- Needed: 500 a year, two for each microscope. Each is a swinging arm that takes light from a hinge to one eyepiece.
- Both arms share the hinge, one upright and one upside down, between faces 56 apart. Under the eyepiece ends the base lies 0.4 lower, so that they swing clear of it. A wave spring, 32.5 x 40, fills 0.8 between them and presses with 100 N.
- Datum: hinge axis and the arm's outer face.
- Hinge rings, 32 across, reach up to 2.5 into each end.
- A prism of 22 x 22 section carries the light 52 sideways. In one arm, a 22 x 22 block stands on its far end, up to 44 above the prism's foot.
- The eyepiece's socket has a spigot 36 across and 2.5 long, and a 54 mm flange; it sits at the eyepiece end, 56 above the base.
- The eyepieces come as close as 55 between centres.
- A 3 mm stop pin points at the base, 74.5 from the hinge.
- Eyepiece: 130 g; adjusted by hand many times a day.

One part has to work either way up, so I make the knuckle 27.6 high: two of them and the 0.8 spring gap fill the 56. The pin's hole, 7 deep, is drilled in both ends of the barrel, and each arm uses the one that faces the base.

The barrel is 54 across, which leaves 1 mm between the two at the closest eye distance. The glass has a diagonal of 31.1, so it passes the 32 mm hinge bore and the 36 mm barrel bore. A slot 24 wide takes the prism from below. It leaves 5 mm side walls and a 2.9 mm roof, and the prism starts 2.7 up, just above the hinge ring.

I mill it from solid 6061 and paint it. The hinge bore, the knuckle's flat ends, the pin's holes and the seats of socket and prism are masked: paint would close the hinge's running fit, rub off under the spring and weaken the glue. The hinge bore is the surface that matters, and the knuckle's flat ends carry the spring's friction.

The part in CadQuery (millimetres):

```python
"""Prism housing. A wing of the folding tube: its knuckle on the hinge, its barrel under the eyepiece. Turned over, it is the upper one."""

import cadquery as cq

EASY = 0.03  # a reamed hole over a pin that turns or is bonded
PIN_D = 3
PIN_SEAT = PIN_D + EASY
PRISM_D = 54
PRISM_L = 56
WING_R = 52
KNUCKLE_D = 42
KNUCKLE_GAP = 0.8
NECK_W = 34
WING_BORE = 36
WING_PIN_R = 74.5
HINGE_RING = (26, 32, 5)
GLASS_S = 22
GLASS_SUNK = 2.7
KNUCKLE_H = (PRISM_L - KNUCKLE_GAP) / 2


def cylinder(x, d, z, height):
    """An upright cylinder on the wing's centre line."""
    return cq.Workplane("XY", origin=(x, 0, z)).circle(d / 2).extrude(height)


neck = cq.Workplane("XY").center(WING_R / 2, 0).rect(WING_R, NECK_W).extrude(KNUCKLE_H)

wing = (
    cylinder(0, KNUCKLE_D, 0, KNUCKLE_H)
    .union(neck)
    .union(cylinder(WING_R, PRISM_D, 0, KNUCKLE_H))
    .edges("|Z")
    .filter(lambda e: abs(abs(e.Center().y) - NECK_W / 2) < 0.01)
    .fillet(6.5)
)
wing = wing.union(cylinder(WING_R, PRISM_D, KNUCKLE_H, PRISM_L - KNUCKLE_H))
wing = wing.cut(cylinder(0, HINGE_RING[1], 0, KNUCKLE_H))
wing = wing.cut(cylinder(WING_R, WING_BORE, 0, PRISM_L))

window = (
    cq.Workplane("XY")
    .center(WING_R / 2, 0)
    .rect(WING_R, GLASS_S + 2)
    .extrude(GLASS_SUNK + GLASS_S)
)
wing = wing.cut(window)

pin_hole = (
    cq.Workplane("XZ", origin=(WING_PIN_R, 0, 0))
    .polyline([(0, 0), (PIN_SEAT / 2, 0), (PIN_SEAT / 2, 7), (0, 7 + 0.18 * PIN_SEAT)])
    .close()
    .revolve(360, (0, 0), (0, 1))
)
wing = wing.cut(pin_hole).cut(pin_hole.mirror("XY", (0, 0, PRISM_L / 2)))

result = wing
```
